In the forearm of a robot a servo motor drives the wrist's tilt by a toothed belt. The motor hangs through a window in an aluminium wall; this part holds it there and lets the fitter tension the belt.

Datum: the wall's outer face and the motor's axis; x along the belt.

- Wall: milled flat, 138 (x) × 104 mm; four M5 threads on 112 (x) × 72 mm, tightened to 4.5 N m.
- Motor, 2.9 kg: 80 mm flange in the plane of the wall's face, pilot 70 mm and 3 mm high, four M6 screws on a circle of 90 at 45°, put in from the motor's side.
- Belt pulley: starts 8 mm outside the wall's face.
- Adjustment along x: at least ±2.5 mm.
- Belt force on the shaft: up to 200 N.
- 400 a year.

The space between wall and pulley is 8 mm, and the M6 threads have to fit into it. A plate of 6.35 mm leaves 1.65 mm to the pulley and gives the screws about one diameter of thread, which is sound in steel. So it is S235: cut by laser, then bored and tapped where the laser isn't accurate enough.

The 70 mm bore centres the motor. Four slots, 5.5 mm wide and 6 mm between end centres, give ±3 mm along the belt.

At 132 × 96 mm with 8 mm corners, the plate just stays on the 138 mm flat: at both ends of its travel its edge is flush with the wall's, with nothing to spare.

Friction holds the tension. Each M5 at 4.5 N m clamps with about 4.5 kN, so four hold 4 × 4.5 × 0.15 = 2.7 kN against 0.2 kN.

The part in OpenSCAD (millimetres):

```openscad
// Motor plate.

$fn = 96;

CLEAR = 5.5;  // clearance hole for M5

// Motor
PILOT = 70;
PCD = 90;
SCREW = 6;

PLATE_W = 132;
PLATE_H = 96;
PLATE_T = 6.35;
PLATE_SLOT = 6;  // between the centres of the slot's ends
PLATE_BOLTS = corners(112, 72);
PLATE_R = 8;

function corners(w, h) = [[w / 2, h / 2], [-w / 2, h / 2], [-w / 2, -h / 2], [w / 2, -h / 2]];

module ring(pcd, count, start = 0) {
    for (k = [0 : count - 1])
        rotate(start + 360 * k / count)
            translate([pcd / 2, 0])
                children();
}

module rounded_rectangle(w, h, r) {
    offset(r = r)
        square([w - 2 * r, h - 2 * r], center = true);
}

module slot(length, d) {
    hull()
        for (x = [-length / 2, length / 2])
            translate([x, 0])
                circle(d = d);
}

module plate() {
    linear_extrude(height = PLATE_T)
        difference() {
            rounded_rectangle(PLATE_W, PLATE_H, PLATE_R);
            for (p = PLATE_BOLTS)
                translate(p)
                    slot(PLATE_SLOT, CLEAR);
            // motor seat
            circle(d = PILOT);
            // motor screws
            ring(PCD, 4, 45)
                circle(d = SCREW);
        }
}

plate();
```
